One side of a small robot base is a rail that houses two gearmotors, 37.5 mm across and fitted from below, and carries a wheel near each end. Measured from the rail's middle at axle height, the axles cross at ±168 mm, each in two flanged bearings 14 mm across. Each motor's 42.8 mm square mount is held from both sides by M4 screws at ±136 mm, 16 mm above and below. Cross members meet the inner side at 0 and 168 mm, each on four M4 screws on a 32 mm square. Users bolt parts on an 8 mm M4 grid with 14 mm openings every 24 mm. A wheel of 48 mm radius, centred 51.5 mm outside the rail's centre plane, carries 47 N, at worst 93 N, and loads its outer bearing, drive forces included, with up to 400 N. The rail may reach 32 mm above the axle and 28 mm below. We need 6,000 a year.

The motors go in from below and users bolt to the other three faces, so the rail is a U-channel open downward. At 48 × 48 mm with a 2.5 mm wall it is 43 mm wide inside, which lets the 42.8 mm mount slide in.

One 6063-T6 extrusion gives this section with sharp inside corners. It is sawn to 432 mm, 18 pitches of 24 mm, so a 48 mm wheel at 168 mm ends flush with it. The same pattern of holes and slots runs along all three faces, and every mating screw falls on it.

The 14 mm holes are reamed as bearing seats: 400 N on 14 × 2.5 mm is 11 MPa.

The open section is weak in twist. With J = 724 mm⁴, 47 N at 51.5 mm turns the free 152 mm beyond the middle cross member's screws by about 1.1°, before the holes are counted. A closed tube would be stiffer but would shut the motors out.

The model, in CadQuery:

```python
"""Side rail."""

from math import atan2, degrees, hypot, sqrt
import cadquery as cq

CHANNEL = 48
WALL = 2.5
RAIL_L = 432
PITCH = 24
GRID = 8
LARGE_HOLE = 14  # H7, seat of a flanged bearing
SMALL_HOLE = 4.1  # passes M4
SLOT_W = 4
PATTERN_R = GRID * sqrt(2)  # the square of 16 on which motors, hubs and wheels are bolted
INSIDE = CHANNEL / 2 - WALL


def face_pattern(length):
    """The openings of one channel face, as (along, across): large holes, small holes, and slots from end to end."""
    bays = [PITCH * (k + 0.5) - length / 2 for k in range(length // PITCH)]
    large = [(bay + PITCH / 2, 0) for bay in bays[:-1]]
    small = [(bay + end * GRID / 2, side * 2 * GRID) for bay in bays for end in (-1, 1) for side in (-1, 1)]
    reach = PITCH / 2 / sqrt(2)  # the holes round a large one are drawn out to a circle of 24
    slots = [((bay - PITCH / 2 + PATTERN_R, 0), (bay + PITCH / 2 - PATTERN_R, 0)) for bay in bays]
    slots += [((at, side * PATTERN_R), (at, side * 2 * GRID)) for at, _ in large for side in (-1, 1)]
    slots += [((bay + end * (PITCH / 2 - GRID), side * GRID), (bay + end * (PITCH / 2 - reach), side * reach))
              for bay in bays for end in (-1, 1) for side in (-1, 1)]
    return large, small, slots


def openings(plane, length):
    """The outlines of all openings of one face, drawn on the plane."""
    large, small, slots = face_pattern(length)
    outlines = (
        cq.Workplane(plane)
        .pushPoints(large).circle(LARGE_HOLE / 2)
        .pushPoints(small).circle(SMALL_HOLE / 2)
    )
    for (ax, ay), (bx, by) in slots:
        outlines = (
            outlines.pushPoints([((ax + bx) / 2, (ay + by) / 2)])
            .slot2D(hypot(bx - ax, by - ay) + SLOT_W, SLOT_W, degrees(atan2(by - ay, bx - ax)))
        )
    return outlines


length = RAIL_L

result = (
    cq.Workplane("XY")
    .box(length, CHANNEL, CHANNEL)
    .cut(cq.Workplane("XY").box(length, 2 * INSIDE, CHANNEL).translate((0, 0, -WALL)))
    .cut(openings("XY", length).extrude(CHANNEL))
    .cut(openings("XZ", length).extrude(CHANNEL, both=True))
)
```
